When a cabinet's door opens, a plunger switch must cut the drive. This part holds the switch under the cabinet's roof. Datum: the switch's axis at its shoulder; the door lies in front, y is up.

- The switch has an M12 x 1 neck, 16 mm long, pointing forward, with a nut 6 mm high. Its body behind the shoulder is 17.5 mm wide, 49 mm high and 24 mm deep, centred on the axis.
- The roof's underside is at y = 43.8. Two M4 studs, 10 mm long, hang from it at 16 mm left and right of the axis, 14 mm behind the shoulder.
- The door pushes the plunger back with about 10 N. The holder should give by less than 0.2 mm.
- It is fitted from below, through the open door.
- Dry indoor air; 200 a year.

An angle does this with one fold: an upright for the switch, and a flange that runs 22 mm back under the roof. I use 2 mm galvanised sheet, laser-cut. It needs no coating in dry air.

The upright is 48 mm wide, enough for both studs. Under 10 N on a 43 mm arm it bends by about 0.04 mm, and the flange adds as much, so the switching point stays put.

The switch goes in from behind through a 12.5 mm hole, its shoulder against the sheet. Its neck is 16 mm long, so 2 mm of sheet leaves ample thread for the nut. The upright ends 16 mm below the axis.

Two 4.5 mm holes in the flange slip over the studs from below. Between the flange and the switch's body there are 17 mm, room for the nuts. The free corners are rounded to 3 mm, because hands and wires pass close by.

The part in FreeCAD (millimetres):

```python
"""Switch bracket."""

import FreeCAD as App
import Part
from FreeCAD import Vector
import math

CABINET_H = 380
SHEET = 1.2
SWITCH_XZ = (95, 145)
SWITCH_HOLE = 12.5
BRACKET_W, BRACKET_T, BRACKET_BEND_R, BRACKET_CORNER, BRACKET_FOOT, BRACKET_DROP = 48, 2, 2, 3, 22, 16
BRACKET_TOP = CABINET_H / 2 - SHEET - SWITCH_XZ[1]
BRACKET_STUD_PITCH = 32
BRACKET_STUD_BACK = 14
BRACKET_HOLE = 4.5


def spaced(count, pitch):
    return [(k - (count - 1) / 2) * pitch for k in range(count)]


def folded(drop, top, foot, thickness, radius):
    """The section of a folded sheet, in the YZ plane."""
    outer = radius + thickness
    y, z = top - outer, thickness - outer  # centre of the bend
    c = math.cos(math.pi / 4)

    def line(a, b):
        return Part.LineSegment(Vector(0, *a), Vector(0, *b)).toShape()

    def bend(r):
        return Part.Arc(Vector(0, y, z + r), Vector(0, y + r * c, z + r * c), Vector(0, y + r, z)).toShape()

    return Part.Face(Part.Wire([
        line((-drop, 0), (y, 0)),
        bend(radius),
        line((top - thickness, z), (top - thickness, -foot)),
        line((top - thickness, -foot), (top, -foot)),
        line((top, -foot), (top, z)),
        bend(outer),
        line((y, thickness), (-drop, thickness)),
        line((-drop, thickness), (-drop, 0)),
    ]))


section = folded(BRACKET_DROP, BRACKET_TOP, BRACKET_FOOT, BRACKET_T, BRACKET_BEND_R)
section.translate(Vector(-BRACKET_W / 2, 0, 0))
bracket = section.extrude(Vector(BRACKET_W, 0, 0))

# the corners at both free ends are the only edges as long as the sheet is thick
corners = [e for e in bracket.Edges if abs(e.Length - BRACKET_T) < 1e-6]
bracket = bracket.makeFillet(BRACKET_CORNER, corners)

holes = [Part.makeCylinder(SWITCH_HOLE / 2, 3 * BRACKET_T, Vector(0, 0, -BRACKET_T))]
for x in spaced(2, BRACKET_STUD_PITCH):
    start = Vector(x, BRACKET_TOP + BRACKET_T, -BRACKET_STUD_BACK)
    holes.append(Part.makeCylinder(BRACKET_HOLE / 2, 3 * BRACKET_T, start, Vector(0, -1, 0)))

result = bracket.cut(holes)
Part.show(result)
```
